The drive bay of a pipe crawler opens downward, and this part closes it against water and holds in a gas fill whose relief valve opens at 0.8 bar. From the centre of the hull's underside, a flat face of 150 × 488 mm, the opening measures 114 × 456 mm, a 2.5 mm sealing cord lies in the hull's own groove along a line of 121 × 463 mm, and M4 threads stand at x = ±68 every 63 mm from y = −220.5 to 220.5 and at x = ±34, y = ±238. The face is 95 mm above the floor and debris 75 mm high must pass beneath; 150 are made a year in a shop whose deburring tumbler takes nothing over 300 mm.

A flat plate is enough, since the groove is in the hull. I have it laser cut from 5 mm aluminium, then drilled and countersunk on the mill.

At 0.8 bar the gas pushes with 0.08 × 121 × 463 = 4.5 kN, or 224 N on each of the 20 screws. Taken as a long plate between screw rows 136 mm apart, it bends to 0.75 × 0.08 × (136 / 5)² = 44 MPa, which 6061-T6 carries easily. At 3 mm the stress would be 123 MPa, and the countersinks, 2.3 mm deep, would leave only 0.7 mm under the heads.

Countersunk heads leave the underside smooth, with 90 mm of clearance. The lid is too long for the tumbler, so the mill that drills it also runs a 0.3 mm chamfer round the outer edge. Anodising helps it against scraping.

CAD program (build123d, mm):

```python
"""Bottom lid. The origin is the hull's centre, 55 mm above the middle of its underside, and z points up."""

from build123d import *

HULL_X, HULL_Y, HULL_Z = 75, 244, 55
LID_T = 5
LID_Z = HULL_Z + LID_T
CLEARANCE = {2: 2.4, 2.5: 2.9, 3: 3.4, 4: 4.5, 5: 5.5, 6: 6.6, 8: 9}  # ISO 273 medium
EDGE_BREAK = 0.3
EDGE_SCREW_X = 68
CUT = Mode.SUBTRACT
PLANES = {"X": Plane.YZ, "Y": Plane.XZ, "Z": Plane.XY}
WAYS = {"X": Vector(1, 0, 0), "Y": Vector(0, 1, 0), "Z": Vector(0, 0, 1)}


def both(size):
    return -size, size


def grid(us, vs):
    return [(u, v) for u in us for v in vs]


def middle(span):
    return (span[0] + span[1]) / 2


def on(way, level, spot=(0, 0), spin=0):
    """A place whose z points along way ("+X", "-Y", ...), at that level of the axis and at spot across it."""
    plane, axis = PLANES[way[1]], WAYS[way[1]]
    origin = plane.from_local_coords(spot) + axis * level
    return Plane(origin, plane.x_dir, axis if way[0] == "+" else -axis).location * Rot(0, 0, spin)


LID_END_SCREW_Y = both(238)
BOTTOM_LID_SCREWS = grid(both(EDGE_SCREW_X), [63 * k - 220.5 for k in range(8)]) + grid(both(34), LID_END_SCREW_Y)


def rect(us, vs, r=0):
    with BuildSketch() as sketch:
        with Locations((middle(us), middle(vs))):
            Rectangle(abs(us[1] - us[0]), abs(vs[1] - vs[0]))
        if r:
            fillet(sketch.vertices(), r)
    return sketch.sketch


def pad(axis, span, sketch, mode=Mode.ADD):
    """Extrudes a sketch over a span of the axis. The sketch lies in y, z for X; in x, z for Y; in x, y for Z."""
    place = Pos(WAYS[axis] * min(span)) * PLANES[axis].location
    extrude(sketch.moved(place), abs(span[1] - span[0]), dir=WAYS[axis], mode=mode)


def countersunk(axis, span, thread, spots):
    """Clearance holes for ISO 10642 screws whose heads lie at the span's first end."""
    with Locations(*[on(("+" if span[0] > span[1] else "-") + axis, span[0], spot) for spot in spots]):
        Cylinder(CLEARANCE[thread] / 2, abs(span[1] - span[0]), align=(Align.CENTER, Align.CENTER, Align.MAX), mode=CUT)
        Cone(thread / 2, 1.14 * thread, 0.64 * thread, align=(Align.CENTER, Align.CENTER, Align.MAX), mode=CUT)


def rim_of(part, axis, end):
    """The outer edges of the part's first (0) or last (-1) face along the axis."""
    return part.faces().filter_by(axis).sort_by(axis)[end].outer_wire().edges()


with BuildPart() as lid:
    pad("Z", (-LID_Z, -HULL_Z), rect(both(HULL_X), both(HULL_Y), 6))
    chamfer(rim_of(lid, Axis.Z, 0), EDGE_BREAK)
    countersunk("Z", (-LID_Z, -HULL_Z), 4, BOTTOM_LID_SCREWS)

result = lid.part
```
